Behind the roller nut of a 2,200 kN actuator sits a guide that keeps the nut central in its tube and acts as the rear end stop. Datum: the end face of the nut's boss.

- The boss is 251.95 mm across, with twelve M12 threads, 28 mm deep, on a 228 mm circle. Bolt heads behind the nut's rim end 15 mm ahead of the datum and reach 160 mm radius.
- The tube bore is 337 mm. Two keys along it, at 45 and 225 degrees, are 38.1 mm wide, with inner faces 151.5 mm from the axis.
- Two bronze bands run in the tube: 336.6 mm outside, 10 thick, 70 wide, 150 degrees long, centred at 135 and 315 degrees. Each has three M6 countersunk screws, at its middle and 60 degrees either side.
- At assembly, the screw's 200 mm journal must pass through.
- The rear face, 100 mm behind the datum, meets a rubber ring of 254 to 286 mm, then a steel face from 290 mm outwards, with 2,200 kN.

Greased; lathe swing 348 mm. Two yearly.

The stop force decides the body. It enters at the rear face and leaves through the boss, where contact is smallest: about 14,000 mm² after the screw holes, or 157 MPa. S355 carries that. Turned from heavy tube to 332 mm, the guide fits the lathe and clears the bore by 2.5 mm all round, so only bronze touches the tube.

A 252 mm seat, 10 mm deep, centres it on the boss. It stops short of the bolt heads ahead. The bore is 204 mm, to pass the journal. Twelve M12 screws hold it, with their heads in a recess 13 mm deep, 1 mm below the stop face.

The bands lie in a groove 71 mm wide with a 316.6 mm floor, tapped M6 for their screws. Two milled notches, 46 mm wide, pass the keys with about 4 mm at each side and 1 mm beneath. The keys therefore never rub here.

The model, in CadQuery:

```python
"""Rear guide. Z runs rearward from its front face; the end face of the nut's boss, the datum, lies at z = 10."""

import math
import cadquery as cq

OVERRUN = 75  # from each limit to its buffer
TAP = {4: (0.7, 3.3), 5: (0.8, 4.2), 6: (1, 5), 8: (1.25, 6.8), 10: (1.5, 8.5), 12: (1.75, 10.2), 16: (2, 14), 20: (2.5, 17.5), 24: (3, 21)}  # pitch, tap drill
CLEAR = {4: 4.5, 5: 5.5, 6: 6.6, 8: 9, 10: 11, 12: 13.5, 16: 17.5, 20: 22, 24: 25}
POINT = math.tan(math.radians(31)) / 2  # length of a drill's point for each mm of its diameter
CHEEK_R = 135
PIN_SPAN = 360
EYE_LEN = 225
ROD_LEN = 4590
PLUG_LEN = 140
TUBE_BORE = 337
KEY_ANGLES = (45, 225)
KEY_T = 17
KEY_R = TUBE_BORE / 2 - KEY_T
NUT_LEN = 450
NUT_PILOT_D = 252
NUT_BOSS = 35
PISTON_D = 332
CARRIER_LEN = 220
CARRIER_SEAT = 25
GUIDE_SEAT = 10
GUIDE_SINK = 13
GUIDE_CIRCLE = 228
NOTCH_W, NOTCH_R = 46, KEY_R - 1
BAND_D = TUBE_BORE - 0.4
BAND_T = 10
BAND_W = 70
BAND_HOLES = (-60, 0, 60)
BAND_THREAD = 13
BAND_ANGLES = [k + 90 for k in KEY_ANGLES]
GUIDE_BAND_Z = 55
GUIDE_GROOVE = (BAND_D - 2 * BAND_T, GUIDE_BAND_Z - BAND_W / 2 - 0.5, BAND_W + 1)
BUFFER_PROUD = 5
COLLAR_LEN = 500
TUBE_RECESS = 10
SHAFT_WAY = 204
PIN_X = CHEEK_R
LINK_X = PIN_X + PIN_SPAN
PLUG_X = LINK_X + EYE_LEN
CARRIER_X = PLUG_X + PLUG_LEN + ROD_LEN - CARRIER_SEAT
NUT_X = CARRIER_X + CARRIER_LEN
GUIDE_X = NUT_X + NUT_LEN + NUT_BOSS - GUIDE_SEAT
COLLAR_X = 5800
BULKHEAD_X = COLLAR_X + COLLAR_LEN
GUIDE_LEN = BULKHEAD_X + TUBE_RECESS - BUFFER_PROUD - OVERRUN - GUIDE_X


def groove_ring(groove, beyond):
    """A groove (floor diameter, z, width), cut from the diameter beyond."""
    floor, z, width = groove
    return cq.Workplane("XY", origin=(0, 0, z)).circle(beyond / 2).circle(floor / 2).extrude(width)


def hole_of(steps):
    """A hole that enters at z = 0 and runs down through the steps (diameter, depth)."""
    points = [(0, 1), (steps[0][0] / 2, 1), *[(d / 2, -depth) for d, depth in steps], (0, -steps[-1][1])]
    return cq.Workplane("XZ").polyline(points).close().revolve(360, (0, 0), (0, 1))


def tapped(d, depth, through=False):
    """A tapped hole with a chamfered mouth; a blind one is drilled three pitches deeper."""
    pitch, core = TAP[d]
    bottom = depth + 3 * pitch
    return hole_of([(d + 1, 0), (d, 0.5), (d, depth), *([] if through else [(core, depth), (core, bottom), (0.01, bottom + core * POINT)])])


def radial(r, angle, z):
    """A place that looks outward from the axis."""
    return cq.Location((0, 0, 0), (0, 0, 1), angle) * cq.Location((r, 0, z), (0, 1, 0), 90)


def band_screw_places(r, z):
    return [radial(r, a + b, z) for a in BAND_ANGLES for b in BAND_HOLES]


# turned body
guide = (
    cq.Workplane("XY")
    .circle(PISTON_D / 2)
    .circle(SHAFT_WAY / 2)
    .extrude(GUIDE_LEN)
    .faces("<Z")
    .workplane(origin=(0, 0, 0))
    .circle(NUT_PILOT_D / 2)
    .cutBlind(-GUIDE_SEAT)
    .faces(">Z")
    .workplane(origin=(0, 0, 0))
    .circle(NUT_PILOT_D / 2)
    .cutBlind(-GUIDE_SINK)
    .edges(cq.selectors.RadiusNthSelector(0))
    .chamfer(1)
    .faces("<Z or >Z")
    .edges(cq.selectors.RadiusNthSelector(0))
    .chamfer(1)
    .faces("<Z or >Z")
    .edges(cq.selectors.RadiusNthSelector(-1))
    .chamfer(2)
    .cut(groove_ring(GUIDE_GROOVE, PISTON_D + 2))
)

# bolt holes
guide = (
    guide.faces(">Z")
    .workplane(origin=(0, 0, 0))
    .polarArray(GUIDE_CIRCLE / 2, 0, 360, 12)
    .hole(CLEAR[12])
)

# notches for the keys
notches = (
    cq.Workplane("XY", origin=(0, 0, -1))
    .polarArray(NOTCH_R + 25, KEY_ANGLES[0], 360, len(KEY_ANGLES))
    .rect(50, NOTCH_W)
    .extrude(GUIDE_LEN + 2)
)
guide = guide.cut(notches)

# screw holes for the band
screw_hole = tapped(6, BAND_THREAD).val()
for place in band_screw_places(GUIDE_GROOVE[0] / 2, GUIDE_BAND_Z):
    guide = guide.cut(cq.Workplane(obj=screw_hole.moved(place)))

result = guide
```
